An emergency stop has to stand outside the frame of a small mowing robot, five a year. The frame's edge is a 10 mm square tube lying on the deck, its outer face flush with the deck's edge; from the deck's top under the tube's middle, the button's axis runs parallel to the tube, 20.5 mm outward and 1 mm up. M3 bolts can go down through the tube at 7 and 21 mm behind the button's mounting face. The button needs a 16 mm panel hole; its thread is 9 mm long and takes a 4 mm nut, and its contacts reach 28 mm behind the face. A frightened hand may press with 80 N, and dew shouldn't drip on the contacts.

A press of 80 N acts well outside the tube, so the holder grips the tube on two sides: a 4 mm flange on top, with two bolts, and a 4 mm wall down its outer face. The bolts are 14 mm apart and share the twist as 80 × 20.5 / 14 = 117 N.

The panel is 4 mm thick, which with the nut uses 8 of the thread's 9 mm. Its hole is 16.4 mm. A 2 mm roof runs back over the full 28 mm of the contacts.

I print it solid in PLA on the panel's face, so the hole comes out round. The price is that the wall bends across its layers: 80 N at 13.3 mm on a section of 4 × 12 mm is about 33 MPa. That is near what layers hold, so the first one gets a press test.

The model, in FreeCAD:

```python
"""Button holder. Bolted on top of the far end tube, whose middle is y = 0; the panel's face is x = 0, and a roof keeps the rain off the contacts."""

import FreeCAD as App
import Part
from FreeCAD import Vector

M3_CLEAR = 3.4
PRINT_PLAY = 0.4
CHASSIS_Y = 305
DECK_Z, DECK_T = 90, 3
DECK_TOP = DECK_Z + DECK_T
TUBE = 10
END_Y = (CHASSIS_Y - TUBE) / 2
POST_TOP = 2
BUTTON_AT = (-120, 168, 94)
BUTTON_THREAD = 16
HOLDER_L, HOLDER_PANEL, HOLDER_HALF, HOLDER_BOLTS = 28, 4, 13, (7, 21)

y, z, wall = BUTTON_AT[1] - END_Y, BUTTON_AT[2] - DECK_TOP, (TUBE + PRINT_PLAY) / 2
outer, top = y + HOLDER_HALF, z + HOLDER_HALF

points = [(-TUBE / 2, TUBE), (wall, TUBE), (wall, 0), (wall + HOLDER_PANEL, 0), (wall + HOLDER_PANEL, top - POST_TOP),
          (outer, top - POST_TOP), (outer, top), (-TUBE / 2, TUBE + HOLDER_PANEL)]
profile = Part.makePolygon([Vector(0, py, pz) for py, pz in points + points[:1]])
holder = Part.Face(profile).extrude(Vector(HOLDER_L, 0, 0))

panel = Part.makeBox(HOLDER_PANEL, outer - wall, 2 * HOLDER_HALF, Vector(0, wall, z - HOLDER_HALF))
bottom_corners = [e for e in panel.Edges
                  if abs(e.CenterOfMass.x - HOLDER_PANEL / 2) < 0.01
                  and abs(e.CenterOfMass.y - (wall + outer) / 2) > 1
                  and e.CenterOfMass.z < z - HOLDER_HALF + 0.01]
panel = panel.makeFillet(5, bottom_corners)
panel = panel.cut(Part.makeCylinder((BUTTON_THREAD + PRINT_PLAY) / 2, HOLDER_PANEL, Vector(0, y, z), Vector(1, 0, 0)))
holder = holder.fuse(panel).removeSplitter()

for x in HOLDER_BOLTS:
    holder = holder.cut(Part.makeCylinder(M3_CLEAR / 2, HOLDER_PANEL, Vector(x, 0, TUBE)))

result = holder
Part.show(result)
```
